The shaft on which a running robot's shank swings in its thigh. It is fixed in the shank and turns in the thigh's bearings. Positions run along the axis from the leg's middle plane, outward positive.

- Shank: 19.96 mm bore, from −23 to −11 and from +2 to +19. The shaft goes in from the outer side and must find its place by itself.
- Between the two bores a push rod passes close by, so the shaft may not be thicker there.
- Bearings: 20 × 42 × 16 mm, from 23 to 39 on each side.
- Caps clamp the bearings' inner rings, by M8 countersunk screws that reach 10.5 mm beyond the rings' outer faces.
- Load: the rod puts 10 kN on the shank at −5, and a landing adds 1,350 N at the middle.

Make 120 a year, for outdoor use.

The inner bearing takes the larger share: 10 × 36 / 62 + 0.7 = 6.5 kN. It acts 8 mm from the shank's face and bends the shaft by 52 N m. With the screw's bore taken off, a 20 mm shaft has a section modulus of 765 mm³, so the stress is 68 MPa. The outer bearing takes less, 10 × 26 / 62 + 0.7 = 4.9 kN, but the collar sets it 12 mm from the shank's face, so it bends the shaft more, by 59 N m. At the collar's root, where the bore is 6.8 mm, the section modulus is 775 mm³ and the stress 76 MPa. Between its two bores the shank is open for the rod, so there the shaft itself carries the bending across. With each bore's force taken at the bore's middle, the moment is greatest at +10.5, which is 20.5 mm from the outer bearing's middle: 4.9 × 20.5 = 100 N m, or 129 MPa, the highest in the shaft. That is low for 42CrMo4, which suits a load that comes back with every step.

The shaft is turned and blackened. It is 20 mm throughout, a press fit of 0.04 mm in the shank, except for one collar, 26 mm across and 4 mm wide. The collar stops against the shank at +19, and its other face is the outer bearing's shoulder at +23.

The length is 77.4 mm, 0.3 mm short of the bearings at each end, so the caps clamp the rings and not the shaft. Both ends have M8 threads 16 mm deep, joined by a 6.8 mm bore that saves weight.

CAD program (build123d, mm):

```python
"""Knee axle. It is pressed through the shank as far as its collar."""

from build123d import *

CHEEK_X = 39
KNEE_BEARING, KNEE_BOSS, KNEE_COLLAR = (20, 42, 16), 23, 26
SHANK_HALF = 19


def half_section(corners):
    """The half section (r, z) of a turned piece; a corner (r, z, c) is chamfered."""
    points = []
    for k, corner in enumerate(corners):
        here = Vector(corner[0], 0, corner[1])
        near = [Vector(c[0], 0, c[1]) for c in (corners[k - 1], corners[(k + 1) % len(corners)])]
        points += [here + (p - here).normalized() * corner[2] for p in near] if len(corner) > 2 else [here]
    return Face(Wire.make_polygon(points))


half, r, collar = CHEEK_X - 0.3, KNEE_BEARING[0] / 2, KNEE_COLLAR / 2
with BuildPart() as axle:
    revolve(half_section([(3.4, -half + 16), (4, -half + 16), (4, -half), (r, -half, 0.8), (r, SHANK_HALF), (collar, SHANK_HALF), (collar, KNEE_BOSS), (r, KNEE_BOSS),
                          (r, half, 0.8), (4, half), (4, half - 16), (3.4, half - 16)]), Axis.Z)

result = axle.part
```
